- Holds a steering gearbox, shaft down, in a carrier plate, so that its pinion meets a ring gear below.
- Datum: the plate's top face. The plate is 15 mm thick, with a 74 mm bore and three M5 threads on an 86 mm circle.
- The ring gear's teeth lie 40 to 65 mm below the datum and run under the bore.
- Gearbox: 60 mm round, pilot 40 × 3 mm, four M5 threads on a 52 mm circle, shaft reaching 35 mm from its face. From 45 mm behind that face it becomes 60 mm square.
- The pinion's 30 mm hub begins 3.5 mm from the gearbox's face. Its teeth, 55 mm across the tips, begin 11.5 mm from that face and must cover the gear's.
- Peak: 40 Nm at the pinion, 1.7 kN tooth force.
- Indoors, some dust.
- 100 a year.

Bolted straight onto the plate, the gearbox's shaft would end 35 mm down, 5 mm above the gear. It has to be sunk. I set its face 27.5 mm below the plate's top, which brings the middle of the teeth within 25 mm of that face and keeps the bending on the output bearings low.

The part is a turned 6061 cup. Its outside, 73.97 mm, centres in the plate's 74 mm bore, and the 40 mm hole in its floor centres the gearbox, so one lathe part keeps the pinion true to that bore, whose place in the plate sets the gear centres. The 62 mm inside clears the gearbox and leaves 6 mm of wall. The floor is also 6 mm; its underside stays 6.5 mm above the gear and 5.5 mm above the pinion's teeth, which turn under the gearbox's screws. That is enough for low screw heads: an M5 button head is 2.75 mm high. A 98 × 6 mm flange takes three screws from above. The rim ends 33.5 mm above the gearbox's face, before the case turns square.

The model, in CadQuery:

```python
"""Gearbox cup. The steering gearbox's face stands on z = 0."""

import math
import cadquery as cq

CLEAR = {3: 3.4, 4: 4.5, 5: 5.5, 6: 6.6, 8: 9, 10: 11, 12: 13.5}
LEAD_IN = 0.5
STEER_GEARBOX = dict(size=60, length=75, pilot=40, circle=52, screw=5, shaft=16, reach=35, key=25, clamp=4)
SHOULDER = 3.5
GEAR_Z = 366
GEAR_T = 25
GEAR_RECESS = 3
PINION_Z = GEAR_Z - 1
PINION_L = 35
STEER_Z = PINION_Z + PINION_L + SHOULDER  # the steering gearbox's face, sunk in a cup to bring its bearings near the mesh
CUP_D, CUP_BORE, CUP_FLOOR, CUP_FLANGE, CUP_FLANGE_T, CUP_CIRCLE = 74, 62, 6, 98, 6, 86
SLEW_W = 22
SLEW_Z = GEAR_Z + GEAR_T - GEAR_RECESS
HUB_T = 6
CARRIER_Z = SLEW_Z + SLEW_W + HUB_T
CARRIER_T = 15
CARRIER_TOP = CARRIER_Z + CARRIER_T


def ring_of(diameter, count, start=0):
    turns = [math.radians(start + 360 * k / count) for k in range(count)]
    return [(diameter / 2 * math.cos(a), diameter / 2 * math.sin(a)) for a in turns]


def bolt_circle(unit):
    return ring_of(unit["circle"], 4, 45)


CUP_DEPTH, CUP_SCREWS = CARRIER_TOP - STEER_Z, ring_of(CUP_CIRCLE, 3)

seat, top, pilot = CUP_D - 0.03, CUP_DEPTH + CUP_FLANGE_T, STEER_GEARBOX["pilot"]
cup = (
    cq.Workplane("XZ")
    .moveTo(pilot / 2, -CUP_FLOOR)
    .lineTo(seat / 2 - 1, -CUP_FLOOR)
    .lineTo(seat / 2, -CUP_FLOOR + 1)
    .lineTo(seat / 2, CUP_DEPTH)
    .lineTo(CUP_FLANGE / 2, CUP_DEPTH)
    .lineTo(CUP_FLANGE / 2, top - LEAD_IN)
    .lineTo(CUP_FLANGE / 2 - LEAD_IN, top)
    .lineTo(CUP_BORE / 2 + 1, top)
    .lineTo(CUP_BORE / 2, top - 1)
    .lineTo(CUP_BORE / 2, 0)
    .lineTo(pilot / 2 + LEAD_IN, 0)
    .lineTo(pilot / 2, -LEAD_IN)
    .close()
    .revolve(360, (0, 0), (0, 1))
    .faces(">Z")
    .workplane(origin=(0, 0, 0))
    .pushPoints(CUP_SCREWS + bolt_circle(STEER_GEARBOX))
    .hole(CLEAR[5])
)

result = cup
```
